Air and oil from a screw compressor enter an upright vessel, where most of the oil must drop out before the air leaves through the lid. Something has to keep the incoming jet away from that exit.

Datum: vessel axis, underside of the lid.

- Vessel: 142.4 bore. A ring at the top narrows it to 138.4; the lid, 162.4 across, lies on the vessel's end, and all that hangs from it goes in past the ring.
- Inlet: through the wall at x -71, y 0, 74 below the lid.
- Air exit: 12 hole in the lid at x 5, y 22.
- Oil suction tube: 12 across, hanging from the lid at x -47.5, y 0.
- Oil surface: about 174 below the lid.
- Flow: some 550 l/min of free air with 9 l/min of oil, at 10 bar and 80 °C.
- Quantity: 1,500 a year.

A plate across the jet turns it along the wall, where the oil clings and runs down. It hangs from the lid, so it can be welded in the open before the vessel is closed.

The flat part stands at x -57, about 14 from the wall. There is little choice: its back clears the suction tube by 1.6. One edge comes within 4 of the wall; the other is bent 44° inward and leaves 12, so most of the stream goes round one way. The outermost corner is 67.4 from the axis and passes the ring with 1.8 to spare.

At 130 long, it reaches 56 below the middle of the inlet and ends about 44 above the oil. It is 1.9 mild steel, laser-cut with one bend. How much oil it separates must be tested.

The model, in CadQuery:

```python
"""Vessel baffle. Hangs from the lid before the inlet and turns the stream along the wall."""

import math
import cadquery as cq

DECK_T = 1.9

# Sheet of thickness DECK_T on the left of line
line = [(-57, 36), (-57, -24), (-32, -50)]
start, end = -130, 0

turn = math.atan2(25, 26)  # bend angle between the two legs
far = [
    (-57 + DECK_T, 36),
    (-57 + DECK_T, -24 + DECK_T * math.tan(turn / 2)),
    (-32 + DECK_T * math.cos(turn), -50 + DECK_T * math.sin(turn)),
]
mid = (start + end) / 2

baffle = (
    cq.Workplane("XY", origin=(0, 0, start))
    .polyline(line + far[::-1])
    .close()
    .extrude(end - start)
    # bent to the inside radius DECK_T
    .edges(cq.selectors.NearestToPointSelector((*far[1], mid)))
    .fillet(DECK_T)
    .edges(cq.selectors.NearestToPointSelector((*line[1], mid)))
    .fillet(2 * DECK_T)
)

result = baffle
```
